- Presses an idler against filament on a motor-driven gear, and opens under a thumb.
- Datum: the pivot axis, square to the motor's face. The lever's own frame runs along the arm and down from it; when gripping, it leans 6.5°, thumb end up.
- Pivot: 5.95 mm sleeve with 11 mm between its flange (7.5 x 1 mm) and the motor. A 5.5 x 3 mm screw head stands in front.
- Idler: 4 x 13 x 4 mm bearing on an M4 x 10 screw; axis 0.9 along, 15.7 down; middle 11 mm from the motor's face.
- Filament: 1.75 mm, vertical, 9 along, 11 mm from the face.
- M4 adjuster: 26.3 along, 10 mm from the face. It presses a seat 8 mm wide and 1.5 mm thick on a spring. The seat must draw back 4.5 mm from its set place, where its lower face is 1 mm below the arm.
- Motor pilot: 22 mm across, 2 mm high, centred 15.5 mm sideways and 15.5 mm below the pivot.
- A heatsink stands 16 mm from the face.
- Thumb: up to 150 N. Yearly need: 20,000.

Pivot, idler arm and thumb arm share one L-shaped outline, so the lever is sawn from a 6061-T6 extrusion, milled from four sides and anodised. It is 15.2 mm wide, which leaves 0.6 mm to the heatsink.

The arm is 11 mm thick and reaches 36 mm past the pivot, to a fluted chamfer for the thumb. At the adjuster, 150 N bends it to only about 13 MPa.

The short arm is set back for the idler, and a 0.5 mm boss touches only the inner ring. A recess of 8 x 4.5 mm sinks the pivot's flange and screw head. The filament passes a 3.3 mm hole with a countersunk mouth; that width allows for the lean. Under the adjuster's thread, a 9 mm bore 5 mm deep lets the seat draw back.

The back is relieved by 2.4 mm to clear the pilot. One shoulder is left, which lands on the pilot after 8° and takes the thumb's excess force.

The model, in FreeCAD:

```python
"""Lever. Its origin is on the pivot's axis, in the front face, 15.4 mm from the motor's face.

X runs towards the motor, the arm towards -Y, and Z up from the arm.
"""

import math

import FreeCAD as App
import Part
from FreeCAD import Vector

M4 = 4
PITCH = {M4: 0.7}
DECK_Z = 38.5
MOTOR_X = 6
MOTOR_W = 42
MOTOR_HOLES = 31
PILOT_D = 22
AXIS_Z = DECK_Z + MOTOR_W / 2
PIVOT_Y, PIVOT_Z = MOTOR_HOLES / 2, AXIS_Z + MOTOR_HOLES / 2
MODULE = 0.3
TEETH = 36
GEAR_D = MODULE * (TEETH + 2)
FILAMENT_X = -5
PINCHED_D = 1.66  # between teeth and idler
FILAMENT_Y = (GEAR_D + PINCHED_D) / 2
IDLER_W = 4
GROOVE_D = 11
RACE_D = 6.5
IDLER_Y = FILAMENT_Y + (PINCHED_D + GROOVE_D) / 2
SPRING_X = -4
LEVER_W, LEVER_L, LEVER_T, LEVER_CHAMFER, LEVER_TILT = 15.2, 41.5, 11, 2.5, 6.5
LEVER_PLAY = 0.2
LEVER_SWING = 8
LEVER_X = MOTOR_X - LEVER_PLAY - LEVER_W
ADJUSTER_ARM, RELIEF, LIP_T = 26.3, 2.4, 4.5
FLUTES, FLUTE_PITCH, FLUTE_DEPTH = 14, 1, 0.2  # thumb grip on the chamfer
GRIP_AT = Vector(LEVER_W / 2, (LEVER_T + LEVER_CHAMFER) / 2 - LEVER_L, (LEVER_T - LEVER_CHAMFER) / 2)

X, Z = Vector(1, 0, 0), Vector(0, 0, 1)


def tilted(x, y, z, angle):
    """The point, turned about the pivot's axis."""
    a = math.radians(angle)
    return Vector(x, y * math.cos(a) - z * math.sin(a), y * math.sin(a) + z * math.cos(a))


STOP_L = 20  # a shoulder on the lever's back lands on the motor's pilot at full swing
STOP_Z = tilted(0, -PIVOT_Y, AXIS_Z - PIVOT_Z, LEVER_TILT - LEVER_SWING).z + PILOT_D / 2
ARM_R, CROOK_R, RELIEF_R, BOSS_H = 4, 1, 4.5, 0.5  # short arm
PIVOT_D, RECESS_D, RECESS_DEPTH = 6, 8, 4.5
SEAT_BORE, SEAT_BORE_DEPTH = 9, 5
ENTRY_D, ENTRY_MOUTH, ENTRY_ANGLE = M4 - PITCH[M4], 5, 60
IDLER_AT = tilted(FILAMENT_X + IDLER_W / 2 - LEVER_X, IDLER_Y - PIVOT_Y, AXIS_Z - PIVOT_Z, LEVER_TILT)
ENTRY_AT = Vector(FILAMENT_X - LEVER_X, FILAMENT_Y - PIVOT_Y, LEVER_T / 2)
ADJUSTER_AT = Vector(SPRING_X - LEVER_X, -ADJUSTER_ARM, -LEVER_T / 2)


def edges_along_x(shape):
    return [e for e in shape.Edges if e.BoundBox.XLength > RELIEF / 2 and e.BoundBox.DiagonalLength < e.BoundBox.XLength + 0.01]


def lever_blank():
    half, end, foot = LEVER_T / 2, LEVER_T / 2 - LEVER_L, IDLER_AT.z - LEVER_T / 2
    outline = [
        (half, half),
        (end + LEVER_CHAMFER, half),
        (end, half - LEVER_CHAMFER),
        (end, -half),
        (-half, -half),
        (-half, foot),
        (half, foot),
        (half, half),
    ]
    wire = Part.makePolygon([Vector(0, y, z) for y, z in outline])
    blank = Part.Face(wire).extrude(X * LEVER_W)
    corner = Vector(LEVER_W / 2, -half, -half)
    crook = min(edges_along_x(blank), key=lambda e: e.CenterOfMass.distanceToPoint(corner))
    blank = blank.makeFillet(CROOK_R, [crook])
    toes = [e for e in edges_along_x(blank) if e.CenterOfMass.z < foot + 0.01]
    return blank.makeFillet(ARM_R, toes)


lever = lever_blank()

# The short arm is set back for the idler; a boss carries its inner ring
setback = Part.makeBox(
    IDLER_AT.x + BOSS_H, LEVER_L, LEVER_L, Vector(0, -LEVER_L / 2, -LEVER_T / 2 - LEVER_L)
)
boss = Part.makeCylinder(RACE_D / 2, BOSS_H, IDLER_AT, X)
idler_hole = Part.makeCylinder(M4 / 2, LEVER_W, Vector(0, IDLER_AT.y, IDLER_AT.z), X)
lever = lever.cut(setback).fuse(boss).cut(idler_hole)

# The back clears the motor's pilot, but for a lip and the stop's shoulder
lip_relief = Part.makeBox(
    RELIEF,
    LEVER_L,
    LEVER_L,
    Vector(LEVER_W - RELIEF, -STOP_L - LEVER_L, LEVER_T / 2 - LIP_T - LEVER_L),
)
lip_relief = lip_relief.makeFillet(RELIEF_R, edges_along_x(lip_relief))
stop_relief = Part.makeBox(
    RELIEF, LEVER_L, LEVER_L, Vector(LEVER_W - RELIEF, -LEVER_L / 2, STOP_Z - LEVER_L)
)
lever = lever.cut(lip_relief.fuse(stop_relief))

slope = Vector(0, -1, -1).normalize()
outward = Vector(0, -1, 1).normalize()
for i in range(FLUTES):
    start = GRIP_AT + X * ((i - (FLUTES - 1) / 2) * FLUTE_PITCH) - slope * LEVER_CHAMFER
    across, deep = X * FLUTE_DEPTH, outward * FLUTE_DEPTH
    square = Part.makePolygon(
        [start + across, start + deep, start - across, start - deep, start + across]
    )
    lever = lever.cut(Part.Face(square).extrude(slope * (2 * LEVER_CHAMFER)))

pivot_hole = Part.makeCylinder(PIVOT_D / 2, LEVER_W, Vector(0, 0, 0), X)
pivot_recess = Part.makeCylinder(RECESS_D / 2, RECESS_DEPTH, Vector(0, 0, 0), X)
lever = lever.cut(pivot_hole).cut(pivot_recess)

entry_depth = ENTRY_MOUTH / 2 / math.tan(math.radians(ENTRY_ANGLE / 2))
entry_hole = Part.makeCylinder(ENTRY_D / 2, LEVER_L, ENTRY_AT, -Z)
entry_mouth = Part.makeCone(ENTRY_MOUTH / 2, 0, entry_depth, ENTRY_AT, -Z)
lever = lever.cut(entry_hole).cut(entry_mouth)

adjuster_hole = Part.makeCylinder(M4 / 2, LEVER_L, ADJUSTER_AT, Z)
spring_seat = Part.makeCylinder(SEAT_BORE / 2, SEAT_BORE_DEPTH, ADJUSTER_AT, Z)
lever = lever.cut(adjuster_hole).cut(spring_seat)

result = lever.removeSplitter()
Part.show(result)
```
